Oil from a drum motor must not creep into its supply cable. Design the plug that stops it inside the hollow fixed shaft.

The shaft's bore is 10.2 mm. Datum is the end of a lead tube in that bore, on the oil side; from there about 90 mm of bore is free before the cable gland. The cable comes from the gland with a 9 mm sheath, which can be stripped back to any length. Inside are nine cores, 1.65 mm across their insulation: one in the middle and eight evenly spaced on a radius of 2.4 mm. Their PTFE is etched where the plug will be, so that it can be bonded.

Warm air in the drum may raise the pressure to an estimated 0.3 bar. The gland takes the pull on the cable, and the plug should back it up. Nothing moves in service. We build 3,000 motors a year, with one plug in each.

Sealing on the sheath alone would not do: oil would run in between the cores underneath it. So the sheath is stripped back inside the plug, and epoxy is poured round each core.

The plug is 30 mm long. Over the first 22 mm from the oil side the nine cores pass through it singly, with 1.9 mm of resin to the bore but only about 0.2 mm between neighbours in the outer ring. The cores must therefore be spread before pouring. Over the last 8 mm the resin grips the sheath's end in a ring 0.6 mm thick, which backs up the gland.

Resin round the insulation alone would not stop oil inside the cores. Their conductors are stranded, and the earth ends in an open crimp in the oil: from there oil would creep between the strands, under the insulation, through all 30 mm. So before pouring, each core is bared for 4 mm within the first 22 mm, and its strands, about 1.15 mm across, are filled with solder there: the resin closes on solid metal. The bared lengths lie at three depths, two taken in turn round the outer ring and, between these, one for the middle core, with 2.5 mm between them and at both ends; so no two neighbours are bare side by side. With the cores spread, bare copper keeps at least 2.1 mm of resin to the bore and to other bare copper.

Pressure hardly loads it: 0.03 N/mm² on 82 mm² is 2.5 N, against some 960 mm² of bonded bore.

The shaft stands on its gland while the resin is poured. Below the plug the 0.6 mm gap round the sheath is open, so the resin must be thick enough not to run down it. That is to be tested.

The model, in CadQuery:

```python
"""Potting. Cast round the stripped cores and the sheath's end: it stops the oil and anchors the cable."""

from math import cos, radians, sin
import cadquery as cq

CABLE_D = 9
CABLE_BORE = 10.2
LEAD_D, LEAD_R, POTTING_L, SHEATH_IN = 1.65, 2.4, 30, 8  # the cable's cores in their resin plug
BARE_D, BARE_L = 1.15, 4  # where a core is bared and its strands are filled with solder


def polar(r, angle):
    return r * cos(radians(angle)), r * sin(radians(angle))


LEADS = [polar(LEAD_R, a) for a in range(0, 360, 45)] + [(0, 0)]  # the earth lies in the middle
BARE_AT = [2.5, 15.5] * 4 + [9]  # where each core's bared length starts: neighbours are never bare side by side


resin = (
    cq.Workplane("XY")
    .circle(CABLE_BORE / 2)
    .extrude(POTTING_L)
    .faces(">Z")
    .workplane()
    .hole(CABLE_D, SHEATH_IN)
    .pushPoints(LEADS)
    .hole(BARE_D)
)
for at, bare in zip(LEADS, BARE_AT):
    for start, end in (0, bare), (bare + BARE_L, POTTING_L):  # the insulation, on both sides of the bared length
        resin = resin.cut(cq.Workplane("XY", origin=(*at, start)).circle(LEAD_D / 2).extrude(end - start))

result = resin
```
